- Carries a 25 litre fuel cell inside a drone's body.
- Datum: middle of the tank; x sideways, y aft.
- Support: two upright plywood beams, 9 mm thick, with facing sides at y = ±173. Each has two slots for the floor's tabs at x = ±120, 50.2 mm wide and 6.85 mm high. Nothing supports the sides.
- Tank: base 390 x 330 mm, with M5 feet at (±180, ±150). It must lift out upward.
- The tank's sump, 290 x 280 mm, hangs up to 86 mm below the base.
- Load: 22 kg, full, at 3.8 g: 820 N.
- Fuel vapour and damp are possible.
- Make 6 a year.

The sump takes the middle, so the floor becomes a frame. It is 6 mm birch plywood, 420 x 346 mm, with a 300 x 290 mm opening that leaves 5 mm along the sump's sides and 2.9 mm at its corners. The laser cuts outline and holes together; the edges to be bonded are sanded to clean wood, as glue holds poorly on char, and the free edges are then sealed.

Two side strips, 60 mm wide, span the beams. If the load spread evenly along them, each would see 410 x 346/8 = 17.7 N m, or 49 MPa. Birch plywood this thin is rated at about 50 MPa along its face grain and 30 MPa across it, so the face grain must run fore and aft, and even then an even load would leave no margin. The tank rests on its whole base, not only on its feet, but its deep sides are much stiffer than the strips, so most of the load should enter near the supports. A load test should confirm it.

Two 50 mm tabs at each end enter the beams at x = ±120. The strips end further out, so the bonded edge must share their load with the tabs. The tabs stop 0.15 mm short of the far face, so nothing stands proud there. Tee nuts in 6.5 mm holes take the tank's M5 screws from above, so nobody has to reach underneath.

CAD program (CadQuery, mm):

```python
"""Tank floor. y counts from the drone's nose: the tank's middle lies at x = 0, y = 2112.5. z = 0 is the middle of the plywood, and +z is up."""

import cadquery as cq

PLY = 6
BOND = 0.15
TEE_NUT_D = {4: 5.5, 5: 6.5}  # holes for tee nuts
FRONT_BEAM_Y, REAR_BEAM_Y, BEAM_T = 1935, 2290, 9
TANK_FLOOR_HALF = 210
FLOOR_TAB = 120
TAB_W = 50
TANK_LUGS = [(x, y) for x in (-180, 180) for y in (-150, 150)]
SUMP = (290, 280)
TANK_Y = (FRONT_BEAM_Y + REAR_BEAM_Y) / 2
BEAM_GAP = REAR_BEAM_Y - FRONT_BEAM_Y

sump = (
    cq.Workplane("XY", origin=(0, TANK_Y, 0))
    .box(SUMP[0] + 10, SUMP[1] + 10, 2 * PLY)
    .edges("|Z")
    .fillet(10)
)

floor = (
    cq.Workplane("XY", origin=(0, TANK_Y, -PLY / 2))
    .rect(2 * TANK_FLOOR_HALF, BEAM_GAP - BEAM_T)
    .extrude(PLY)
    # each strip ends in a tab at both beams
    .pushPoints([(-FLOOR_TAB, 0), (FLOOR_TAB, 0)])
    .rect(TAB_W, BEAM_GAP + BEAM_T - 2 * BOND)
    .extrude(PLY)
    .pushPoints(TANK_LUGS)
    .circle(TEE_NUT_D[5] / 2)
    .cutBlind(PLY)
    .cut(sump)
)

result = floor
```
